- Sliding link in a tug's sprung drive module: it passes spring force and wheel thrust between two vertical posts and a housing that rocks ±3°.
- Datum: the rocking axis, horizontal along y, 75 mm above the floor; x across.
- Two sleeves run on the posts at x = ±44. Each has a 28.04 mm shank, 15 mm long, pressed in from above, and a 46 mm flange that must rest 25 mm below the axis.
- Springs of 45 mm outside diameter stand on the flanges, up to 394 N each.
- On the rocking axis: two flanged bushes, 22 mm outside, 13 mm deep, flange 28 x 3 mm. The housing's inner faces are at y = ±26.1, with a 1 mm shim on each side.
- An 8 mm dowel, 65 mm long, is held 30 mm below the axis and limits the rocking.
- Thrust at the floor: up to 640 N along y.
- It travels ±10 mm. Indoor dust. 120 a year.

Two vertical seats and one horizontal bore must stay square to each other under load, so I mill the piece from C45 flat bar. Both sleeve seats are cut in one set-up and both bush seats in line in another.

The shape is an upside-down T. The foot, 128 x 44 x 15 mm, gives each sleeve its full 15 mm of press length and leaves 6 mm of steel outside the seats. The boss rises to 17 mm above the rocking axis. It is 36 mm wide, which leaves 7 mm beside the 22 mm bore and 3 mm to the sleeve flanges.

The 44 mm depth comes from the housing: 52.2 less two bush flanges and two shims leaves 44.2 mm.

At the boss a spring bends the foot with 394 x 0.026 = 10.2 N m. On a section of 44 x 15 mm that is 6 MPa. The dowel's hole is reamed 0.02 mm under size to grip it, and 0.5 mm chamfers lead in sleeves and bushes.

The part in OpenSCAD (millimetres):

```openscad
// Crosshead. z = 0 is the floor; the rocking axis lies at z = 75.

$fn = 96;

DOWEL_GRIP = 0.02;  // undersize of the reamer for a dowel that is pressed in
LEAD_IN = 0.5;  // chamfer at the mouth of a seat
POST_X = 44;
CROSS_Z = 35;
CROSS_L = 128;
CROSS_W = 44;
CROSS_FOOT = 15;
CROSS_BOSS = 36;
CROSS_TOP = 92;
SLEEVE_SEAT = 28;
ROLL_BUSH = [16, 22, 16, 28, 3];
ROLL_STOP_D = 8;
ROLL_STOP_DROP = 30;
WHEEL_D = 150;
AXLE_Z = WHEEL_D / 2;
eps = 0.01;

// Through hole from z = 0 down.
module hole(d, depth) {
    translate([0, 0, -depth - eps])
        cylinder(d = d, h = depth + 2 * eps);
}

// Chamfer at the mouth of a hole that opens at z = 0.
module lead_in(d) {
    translate([0, 0, -LEAD_IN - eps])
        cylinder(r1 = d / 2 - eps, r2 = d / 2 + LEAD_IN + eps, h = LEAD_IN + 2 * eps);
}

module block(length, height) {
    translate([-length / 2, -CROSS_W / 2, CROSS_Z])
        cube([length, CROSS_W, height]);
}

module crosshead() {
    difference() {
        union() {
            block(CROSS_L, CROSS_FOOT);
            block(CROSS_BOSS, CROSS_TOP - CROSS_Z);
        }

        // sleeve seats
        for (x = [POST_X, -POST_X])
            translate([x, 0, CROSS_Z + CROSS_FOOT]) {
                hole(SLEEVE_SEAT, CROSS_FOOT);
                lead_in(SLEEVE_SEAT);
            }

        // seat of the roll bush, with a lead-in at both ends
        translate([0, 0, AXLE_Z]) {
            rotate([90, 0, 0])
                translate([0, 0, CROSS_W / 2])
                    hole(ROLL_BUSH[1], CROSS_W);
            for (a = [90, -90])
                rotate([a, 0, 0])
                    translate([0, 0, CROSS_W / 2])
                        lead_in(ROLL_BUSH[1]);
        }

        // roll stop dowel
        translate([0, -CROSS_W / 2, AXLE_Z - ROLL_STOP_DROP])
            rotate([90, 0, 0])
                hole(ROLL_STOP_D - DOWEL_GRIP, CROSS_W);
    }
}

crosshead();
```
